A servo reads its position from a small rotary sensor under the output shaft. This part couples the two. Sizes in millimetres from its lower end, z up along the common axis.
- Sensor shaft: 2 across, ending at z 2.1, with one flat 0.5 from the axis on the +x side.
- Output shaft: a round socket, 3.9 across, from z 0.7 to 4.1. Above it is a slot with round ends, 1.19 wide in x and 2.85 long in y, up to z 5.6, centred 0.3 from the axis toward +x.
- It turns 95 degrees each way with no play, since play here becomes steering error.
- The two shafts may run slightly out of line; this must not load the sensor sideways.
- It stays in the output shaft, and slides onto the sensor at assembly by hand force.
- It must not go together half a turn out.
- 50,000 a year.

No play and no side load pull against each other, so the part has to be tight and yet give a little. Acetal does both, and slides well on the sensor's shaft.

The upper end is a tongue 1.25 mm thick, pressed into a slot 0.06 mm narrower. The lower end is a sleeve, 3.7 mm across, that hangs in the socket with 0.1 mm free all round. Between them 0.7 mm of tongue stands free and bends aside when the shafts run out of line.

Inside, the hole is tight only across the flat, by 0.05 mm. Along the flat it has 0.1 mm of room. The wall springs against the flat and takes up the play. I expect about 10 N to slide it on; this is to be measured.

The hole is 2.6 mm deep, which leaves 0.5 mm over the sensor shaft's end. Flat and tongue both lie off the axis, so there is only one way to fit it.

CAD program (build123d, mm):

```python
"""Sensor key. Origin: the mouth of the sleeve."""

from build123d import *

DRAFT = 0.6
LEAD_IN = 0.3
END_PLAY = 0.2
LOWER_Z = 16.2
SHAFT_END_Z = LOWER_Z + END_PLAY
POT_SHAFT_D, POT_FLAT = 2, 0.5  # the flat lies this far from the axis
KEY_Z = 15.7
KEY_D = 3.7
KEY_L = 3.4
KEY_DEPTH = 2.6
KEY_GRIP = 0.05
KEY_FLOAT = 0.1
TONGUE_T = 1.25
TONGUE_W = 2.8
TONGUE_X = 0.3
SOCKET_DEPTH = 3.4
SLOT_DEPTH = 1.5

tongue_top = SHAFT_END_Z + SOCKET_DEPTH + SLOT_DEPTH - KEY_Z
with BuildPart() as key:
    with BuildSketch(Plane.XY.offset(KEY_L)):
        with Locations((TONGUE_X, 0)):
            SlotOverall(TONGUE_W, TONGUE_T, rotation=90)
    extrude(amount=tongue_top - KEY_L)
    chamfer(key.edges().group_by(Axis.Z)[-1], LEAD_IN)
    with BuildSketch():
        Circle(KEY_D / 2)
    extrude(amount=KEY_L, taper=DRAFT)
    with BuildSketch():  # tight across the flat, free along it
        SlotOverall(POT_SHAFT_D + KEY_FLOAT, POT_SHAFT_D, rotation=90)
        with Locations((POT_FLAT - KEY_GRIP, 0)):
            Rectangle(KEY_D, KEY_D, align=(Align.MIN, Align.CENTER), mode=Mode.SUBTRACT)
    extrude(amount=KEY_DEPTH, mode=Mode.SUBTRACT)
    chamfer(key.faces().sort_by(Axis.Z)[0].inner_wires()[0].edges(), LEAD_IN)

result = key.part
```
